Side wall of a rack for 13 film frames, 1.5 mm thick. Datum: front lower inner corner; x back, y outward, z up; millimetres. Frame flats lie at y 5.8 ± 1 on level ledges, from z 32.7 at pitch 10. The wall stands on a table, whose 6 mm high guide starts at y 10.8. Top edge: z 192.5.

- Bridge: M5 at x 160/222, z 185.5.
- Two 18×8 bars: x 126/292, z 0.5–8.5, y to 8.3; M3 at y 4.
- Frame stop: M3 at x 365, z 25.5/160.5.
- Rear panel at x 387: M3 at y 4.5, z 26.5/164.5.
- Cover, 3 thick: z 171, y to 8.5; M3 set screws at x 19/373, y 4.
- Stacking pin 5×12: x 210, y 5.5, 5 proud; another enters below.

Lift: 135 N. Cleanroom. 1,500 yearly; keep machining low.

Thirteen identical ledges along a straight wall suit an extrusion. 6063-T6 is sawn to 387 mm, milled where accuracy matters, and anodised. Feet and slot floors are cut in one set-up, so their heights agree.

The wall is 13 mm thick. Slots 6.8 mm deep leave 1 mm beyond the nominal flat and 6.2 mm of metal behind. Their floors are level; the dividers above taper, opening all but the top slot from 5 to 7 mm. A 6 mm long flare eases entry.

The foot is 10 mm wide and 15 mm high, which clears the guide by 0.8 mm. Pockets 8.5 mm deep take the bar ends without breaking through the foot. A 9.5 × 8.5 mm groove takes the cover and leaves 13 mm of thread above it for the set screws. Bridge and stop screw heads sink into the outer face. The stacking pin stands in a 7 mm deep hole, and a 6 mm wide recess below takes the next rack's pin.

The model, in build123d:

```python
"""Left plate."""

from build123d import *

FRAME_FLATS = 380
HEIGHT = 192.5
WIDTH, LENGTH = 394.4, 387
PLATE_T = 13
INNER = WIDTH / 2 - PLATE_T
HANDS = LEFT, RIGHT = 1, -1
EDGE_R = 0.5  # extruded corners
CORNER_R = 2.5  # milled inside corners
FOOT_T, FOOT_H = 10, 15
M3, M3_CORE, M3_CLEAR, M3_BORE, M3_SINK = 3, 2.5, 3.4, 6.5, 3.5
M5_CLEAR = 5.5
M5_BORE = 10
M5_SINK = 5.5
SLOTS, PITCH, FIRST_FLOOR = 13, 10, 32.7
SLOT_DEPTH = FRAME_FLATS / 2 + 1 - INNER
SLOT_ROOT, SLOT_OPEN, DIVIDER_R = 5, 7, 1  # the floor is level; the divider above it tapers
FLOOR_Z = [FIRST_FLOOR + n * PITCH for n in range(SLOTS)]
SLOT_Z = [z + SLOT_ROOT / 2 for z in FLOOR_Z]
MOUTH_L, MOUTH_FLARE, MOUTH_RAMP = 6, 1, 0.8  # lead-in: length, gain at each flank and at the root
NOSE_T = 9.5
DECK_Z, GROOVE_H = 171, 8.5
SET_X = {LEFT: (19, 373), RIGHT: (111, 373)}
SET_Y = 4
PANEL_SCREW_Y = 4.5
PANEL_SCREW_Z = (26.5, 164.5)
PANEL_TAP, PANEL_DRILL = 9, 11
BRIDGE_X = 191
RIB_SPAN = 62
PORT_Z = 185.5  # height of the bridge screws
PORT_X = (BRIDGE_X - RIB_SPAN / 2, BRIDGE_X + RIB_SPAN / 2)
BAR_X = (126, 292)
BAR_W = 18
BAR_H = 8
BAR_Z = 0.5  # clear of the table
POCKET_DEPTH, POCKET_W = 8.5, BAR_W + 0.4  # the ends lie in pockets and are screwed from below
BAR_SCREW_Y = 4
BAR_TAP = 9
BAR_DRILL = 11
PIN_X, PIN_Y, PIN_D, PIN_L, PIN_PROUD = 210, 5.5, 5, 12, 5
PIN_HOLE_L = PIN_L - PIN_PROUD  # drilled H11; the pin is driven home on its flat floor
RECESS_W, RECESS_H = 6, 8
STOP_X = 365
STOP_SCREW_Z = (25.5, 160.5)  # the upper hole is raised to clear the top slot's flank
ON_BASE = (Align.CENTER, Align.MIN)
UP = (Align.CENTER, Align.CENTER, Align.MIN)


def plate_section(stock=0):
    """Both side plates, from the inner face outward. The extrusion has stock on the foot, the inner face and in the slots."""
    low, high, root = FIRST_FLOOR + stock, FLOOR_Z[-1] + SLOT_ROOT - stock, SLOT_DEPTH - stock
    with BuildSketch() as section:
        Polygon((-stock, -stock), (FOOT_T, -stock), (FOOT_T, FOOT_H), (PLATE_T, FOOT_H), (PLATE_T, HEIGHT), (-stock, HEIGHT),
                (-stock, high), (root, high), (root, low), (-stock, low), align=None)
        with Locations((0, DECK_Z)):
            Rectangle(2 * NOSE_T, GROOVE_H, align=ON_BASE, mode=Mode.SUBTRACT)
        with Locations([(0, z) for z in FLOOR_Z[:-1]]):
            Polygon((0, SLOT_OPEN), (SLOT_DEPTH, SLOT_ROOT), (SLOT_DEPTH, PITCH + stock), (0, PITCH + stock), align=None)
        fillet(section.vertices().filter_by(lambda v: v.X < root / 2 and FOOT_H < v.Y < SLOT_Z[-1]), DIVIDER_R)
        fillet(section.vertices().group_by(Axis.Y)[-1].sort_by(Axis.X)[-1], EDGE_R)
    return section.sketch


def mouth_size(x):
    """Depth and width of a slot's lead-in, x from the front edge."""
    gain = 1 - x / MOUTH_L
    return SLOT_DEPTH + MOUTH_RAMP * gain, SLOT_ROOT + 2 * MOUTH_FLARE * gain


hand = LEFT

with BuildPart() as mouth:
    for x in (0, 2 * MOUTH_L):
        with BuildSketch(Plane.YZ.offset(x)):
            Rectangle(*mouth_size(x), align=(Align.MIN, Align.CENTER))
    loft(ruled=True)
with BuildPart() as plate:
    extrude(Plane.YZ * plate_section(), LENGTH)
    with Locations([(0, 0, z) for z in SLOT_Z]):
        add(mouth.part, mode=Mode.SUBTRACT)
    # Pockets for the cross bars, and the stacking recess
    with BuildSketch(Plane.XZ):
        with Locations([(x, 0) for x in BAR_X]):
            RectangleRounded(POCKET_W, 2 * (BAR_Z + BAR_H), CORNER_R)
        with Locations((PIN_X, 0)):
            RectangleRounded(RECESS_W, 2 * RECESS_H, CORNER_R)
    extrude(amount=-POCKET_DEPTH, mode=Mode.SUBTRACT)
    with Locations([(x, BAR_SCREW_Y, BAR_Z + BAR_H) for x in BAR_X]):
        Cylinder(M3_CORE / 2, BAR_DRILL, align=UP, mode=Mode.SUBTRACT)
        Cylinder(M3 / 2, BAR_TAP, align=UP, mode=Mode.SUBTRACT)
    # Outer face
    with Locations([Plane((x, PLATE_T, PORT_Z), z_dir=(0, 1, 0)) for x in PORT_X]):
        CounterBoreHole(M5_CLEAR / 2, M5_BORE / 2, M5_SINK)
    with Locations([Plane((STOP_X, PLATE_T, z), z_dir=(0, 1, 0)) for z in STOP_SCREW_Z]):
        CounterBoreHole(M3_CLEAR / 2, M3_BORE / 2, M3_SINK)
    # Top edge
    with Locations((PIN_X, PIN_Y, HEIGHT)):
        Hole(PIN_D / 2, PIN_HOLE_L)
    with Locations([(x, SET_Y, HEIGHT) for x in SET_X[hand]]):
        Hole(M3 / 2, HEIGHT - DECK_Z - GROOVE_H)
    # Rear end
    with Locations([Plane((LENGTH, PANEL_SCREW_Y, z), z_dir=(1, 0, 0)) for z in PANEL_SCREW_Z]):
        Hole(M3_CORE / 2, PANEL_DRILL)
        Hole(M3 / 2, PANEL_TAP)
    if hand == RIGHT:
        mirror(about=Plane.XZ, mode=Mode.REPLACE)

result = plate.part
```
